Three of these screws tilt a telescope's primary mirror. Each is pressed outward with up to 500 N when the tube looks up, and must hold the mirror's support, about 30 N, if the tube is turned over.

Datum: the outer face of the aluminium back plate, which is 28 mm thick and threaded M20 x 1.5 right through. In mid position the screw's inner end lies 19 mm ahead of the datum. There it meets a brass bush with a 16 mm shoulder and a shank 8.9 across and 18.05 long, which points back toward the datum. An M6 cap screw, head 10 across and 6 high, is driven from outside through the shank and clamps the bush to the mirror's support. That support must not turn when the jack does. A lock nut 10 thick sits on the datum face.

Adjustment is done from behind, at night, with a hand tool. Thirty a year.

The M6 has to pass through the jack, so the jack is hollow: a 34 mm length of M20 x 1.5, turned in 304 so that it doesn't rust in the plate.

A 9 mm bore, 18 long, runs on the bush's 8.9 shank. The shank is 18.05 long, so the clamped M6 head leaves the jack 0.05 mm of end play. It turns freely, yet it can push and pull. That holds only at the exact sizes: with a bore 0.1 mm too long, the head clamps the jack, and turning it twists the mirror's support. So the bore is turned 0.2 mm long at first, and the inner end is then faced to suit its own bush, until the bore is 0.03 to 0.07 mm shorter than the shank. From then on the two stay together. The program shows the jack after facing.

Behind the bore, a 12 mm opening runs 16 deep. It houses the M6 head and leaves 10 mm for the key, so one opening serves both. A hexagon all the way couldn't be broached, since it would run right to a square floor and leave the chips no room. So the hexagon is 10 deep, and the last 6 stay a round 12 mm bore. It takes the broach's chips and, once they are bored out, clears the 10 mm head.

Of the 34 mm, 19 lie in the plate and 10 take the lock nut, and 5 stand out beyond. The fine pitch gives 1.5 mm a turn. The outer end has a 1 mm chamfer to start the nut. The inner end goes into the plate first, from behind, and if it were square it could cross the aluminium thread. So it has the same 1 mm chamfer, cut after the facing. That leaves 18 of the 19 mm engaged; the face left is 18 mm across, enough for the bush's 16 mm shoulder.

CAD program (CadQuery, mm):

```python
"""Collimation jack. z = 0 is its inner end, 19 ahead of the datum in mid position; z points toward the mirror."""

import cadquery as cq

JACK_D = 20
JACK_LONG = 34
JACK_KEY = 12
JACK_SOCKET = 16
HEXAGON_DEEP = 10  # the rest of the socket stays round, for the broach's chips and then the screw's head
SWIVEL_D = 9

hexagon = (
    cq.Workplane("XY", origin=(0, 0, -JACK_LONG))
    .polygon(6, JACK_KEY + 2 * 0.08, circumscribed=True)
    .extrude(HEXAGON_DEEP)
    .rotate((0, 0, 0), (0, 0, 1), 30)
)

# shown after its inner end is faced to suit the bush; the bore is first turned 0.2 longer
jack = (
    cq.Workplane("XY")
    .circle(JACK_D / 2)
    .extrude(-JACK_LONG)
    .faces("<Z or >Z")
    .edges()
    .chamfer(1)
    .faces(">Z")
    .workplane()
    .hole(SWIVEL_D)
    .faces("<Z")
    .workplane()
    .hole(JACK_KEY, JACK_SOCKET)
    .cut(hexagon)
)

result = jack
```
